This part holds the glass stage of a dissecting microscope out in front of its pillar. Datum: the pillar's axis, at the level on which the glass lies.

- Pillar below: a 33 mm seat with a 19.95 mm spigot 4 mm high. The seat lies 4.5 mm below the datum. Three M2.5 screws pass down on a 13 mm radius, one at the rear.
- Glass 75 x 85 x 3 mm, its rear edge 11.75 mm in front of the axis. A collar stops it behind; it must not slide off forwards.
- Light comes from below: at least 50 mm clear width, from 25 mm in front of the axis forwards.
- Retaining strips lie against side faces 39 mm either side, each on two M3 screws at 21 and 82 mm forward, 5 mm down, reaching 5 mm in. Their lips rise past the top edges at 45 degrees.
- Two slide-clip screws, M3, at 25.5 mm either side and 8 mm forward, reach 5.1 mm down.
- A mirror turns below, up to 24.9 mm under the datum.
- Hands press with 20 N anywhere on the glass. 1,500 a year.

The light opening makes this a U with two long arms, and cutting that from plate, with the hollow underneath, would turn almost four fifths of it to chips. At 1,500 a year a gravity die casting in A356 aluminium pays, milled where it mates and painted black.

Each arm is 11 mm wide: a 3 mm top with a skirt down its outer side to 8.5 mm. If one arm takes the whole 20 N near its front, the arm itself bends about 0.12 mm. The 3 mm top alone would bend some fifteen times as much. The skirt also gives the side screws their thread. No skirt crosses the frame behind the opening, so the 3 mm web between arm and pillar pad twists as well: 20 N at 90 mm, over 15 mm of a web some 30 mm wide, turns it about 0.004 rad and lets the arm's front down by roughly 0.3 mm more.

The top is milled flat, but a ledge 1 mm high and 1.5 mm long is left standing at each arm's end, which stops the glass with 0.25 mm of play at front and back. The top's side edges are chamfered 1 mm to clear the strips' lips. Underneath, a 4.5 mm thick pad sits on the pillar and 6 mm bosses take the clip screws. Pocket walls have 15 degrees of draft and the opening 8, so the casting leaves its die.

The model, in FreeCAD:

```python
"""Stage frame."""

import math

import FreeCAD as App
import Part
from FreeCAD import Vector

CLEAR = {2.5: 2.9, 3: 3.4, 6: 6.6}
DRAFT = 2
SPIGOT_D = 20
FRAME_W, FRAME_FRONT, FRAME_SHOULDER, FRAME_BACK, FRAME_H = 78, -98.5, -4, 21, 8.5  # y from the pillar's axis
FRAME_CHAMFER = 1  # room for the strips' lips
OPENING_W, OPENING_BACK, OPENING_R, OPENING_DRAFT = 56, -20, 10, 8
FRAME_T, SKIRT_W, END_WALL, POCKET_DRAFT, FRAME_FILLET = 3, 4.5, 5, 15, 1.5  # underside
SEAT_D, SEAT_T, CLIP_BOSS_D, CLIP_BOSS_T = 35, 4.5, 9, 6  # pads over the pillar and under the clips
FRAME_STOCK, SIDE_STOCK = 1, 1.5  # cast on where the frame is milled
LEDGE_L, LEDGE_H = 1.5, FRAME_STOCK  # left standing at each arm's end as the glass's front stop
COLLAR_SCREW_R = 13
COLLAR_SCREW_FIRST = 90
STRIP_Y = -51.5
SIDE_SCREW_PITCH, SIDE_SCREW_Z = 61, -5
CLIP_X = 25.5
CLIP_Y = -8
SIDE_SCREW_YS = [STRIP_Y - SIDE_SCREW_PITCH / 2, STRIP_Y + SIDE_SCREW_PITCH / 2]


def prism(points, direction):
    return Part.Face(Part.makePolygon(points + points[:1])).extrude(direction)


def rounded_frustum(w, h, r, t, draft):
    """A rounded rectangle, centred on the origin, raised by t and drawn in by the draft."""
    d = t * math.tan(math.radians(draft))
    x, y = w / 2 - r, h / 2 - r  # centres of the corners
    across = prism(
        [Vector(-w / 2, -y, 0), Vector(w / 2, -y, 0), Vector(w / 2 - d, -y, t), Vector(d - w / 2, -y, t)],
        Vector(0, 2 * y, 0),
    )
    along = prism(
        [Vector(-x, -h / 2, 0), Vector(-x, h / 2, 0), Vector(-x, h / 2 - d, t), Vector(-x, d - h / 2, t)],
        Vector(2 * x, 0, 0),
    )
    corners = []
    for i, (cx, cy) in enumerate([(x, y), (-x, y), (-x, -y), (x, -y)]):
        corner = Part.makeCone(r, r - d, t, Vector(0, 0, 0), Vector(0, 0, 1), 90)
        corner.rotate(Vector(0, 0, 0), Vector(0, 0, 1), 90 * i)
        corner.translate(Vector(cx, cy, 0))
        corners.append(corner)
    return across.multiFuse([along] + corners).removeSplitter()


def frame_casting():
    """The stage frame as cast, with stock on its top, its sides and the pillar's seat."""
    half = FRAME_W / 2 + SIDE_STOCK
    height = FRAME_H + FRAME_STOCK
    inset = height * math.tan(math.radians(DRAFT))
    rise = FRAME_BACK - FRAME_SHOULDER
    back_r = (half**2 + rise**2) / (2 * rise)
    back_y = FRAME_BACK - back_r
    # the round back runs out past the sides, where the frame is milled
    back = Part.makeCone(back_r - inset, back_r, height, Vector(0, back_y, -FRAME_H))
    arms = prism(
        [
            Vector(-half, FRAME_FRONT, FRAME_STOCK),
            Vector(-half, back_y, FRAME_STOCK),
            Vector(-half, back_y, -FRAME_H),
            Vector(-half, FRAME_FRONT + inset, -FRAME_H),
        ],
        Vector(2 * half, 0, 0),
    )

    opening = rounded_frustum(OPENING_W, -FRAME_FRONT, OPENING_R, FRAME_H + 2 * FRAME_STOCK, -OPENING_DRAFT)
    opening.rotate(Vector(0, 0, 0), Vector(1, 0, 0), 180)  # widens downwards
    opening.translate(Vector(0, OPENING_BACK + FRAME_FRONT / 2, FRAME_STOCK))

    # leaves a skirt down each side and a wall at each arm's end
    pocket = rounded_frustum(FRAME_W - 2 * SKIRT_W, -2 * FRAME_FRONT, 4, FRAME_H - FRAME_T, POCKET_DRAFT)
    ceiling = max(pocket.Faces, key=lambda f: f.CenterOfMass.z)
    pocket = pocket.makeFillet(FRAME_FILLET, ceiling.Edges)
    pocket.translate(Vector(0, END_WALL, -FRAME_H))

    casting = back.fuse(arms).removeSplitter().cut(opening).cut(pocket)
    pads = []
    for x, y, d, t in (
        (0, 0, SEAT_D, SEAT_T + FRAME_STOCK),
        (-CLIP_X, CLIP_Y, CLIP_BOSS_D, CLIP_BOSS_T),
        (CLIP_X, CLIP_Y, CLIP_BOSS_D, CLIP_BOSS_T),
    ):
        drop = t - FRAME_T
        end_r = d / 2 - drop * math.tan(math.radians(POCKET_DRAFT))
        pads.append(Part.makeCone(end_r, d / 2, drop, Vector(x, y, -t)))
    casting = casting.multiFuse(pads).removeSplitter()
    roots = [e for e in casting.Edges if len(e.Vertexes) == 1 and abs(e.CenterOfMass.z + FRAME_T) < 0.1]
    return casting.makeFillet(FRAME_FILLET, roots)


chamfer = LEDGE_H + FRAME_CHAMFER
section = prism(
    [
        Vector(-FRAME_W / 2, 2 * FRAME_FRONT, LEDGE_H - 2 * FRAME_H),
        Vector(FRAME_W / 2, 2 * FRAME_FRONT, LEDGE_H - 2 * FRAME_H),
        Vector(FRAME_W / 2, 2 * FRAME_FRONT, LEDGE_H - chamfer),
        Vector(FRAME_W / 2 - chamfer, 2 * FRAME_FRONT, LEDGE_H),
        Vector(chamfer - FRAME_W / 2, 2 * FRAME_FRONT, LEDGE_H),
        Vector(-FRAME_W / 2, 2 * FRAME_FRONT, LEDGE_H - chamfer),
    ],
    Vector(0, -4 * FRAME_FRONT, 0),
)
top = Part.makeBox(FRAME_W, -2 * FRAME_FRONT, FRAME_H, Vector(-FRAME_W / 2, FRAME_FRONT + LEDGE_L, 0))
seat = Part.makeCylinder(SEAT_D / 2, FRAME_H - SEAT_T, Vector(0, 0, -FRAME_H))
spigot = Part.makeCylinder(SPIGOT_D / 2, FRAME_H, Vector(0, 0, -FRAME_H))
collar_screws = []
for i in range(3):
    a = math.radians(COLLAR_SCREW_FIRST + i * 120)
    centre = Vector(COLLAR_SCREW_R * math.cos(a), COLLAR_SCREW_R * math.sin(a), -FRAME_H)
    collar_screws.append(Part.makeCylinder(CLEAR[2.5] / 2, FRAME_H, centre))
clip_screws = [Part.makeCylinder(3 / 2, FRAME_H, Vector(x, CLIP_Y, -FRAME_H)) for x in (-CLIP_X, CLIP_X)]
side_screws = [
    Part.makeCylinder(3 / 2, FRAME_W, Vector(-FRAME_W / 2, y, SIDE_SCREW_Z), Vector(1, 0, 0))
    for y in SIDE_SCREW_YS
]

result = frame_casting().common(section)
for tool in [top, seat, spigot] + collar_screws + clip_screws + side_screws:
    result = result.cut(tool)
result = result.removeSplitter()
Part.show(result)
```
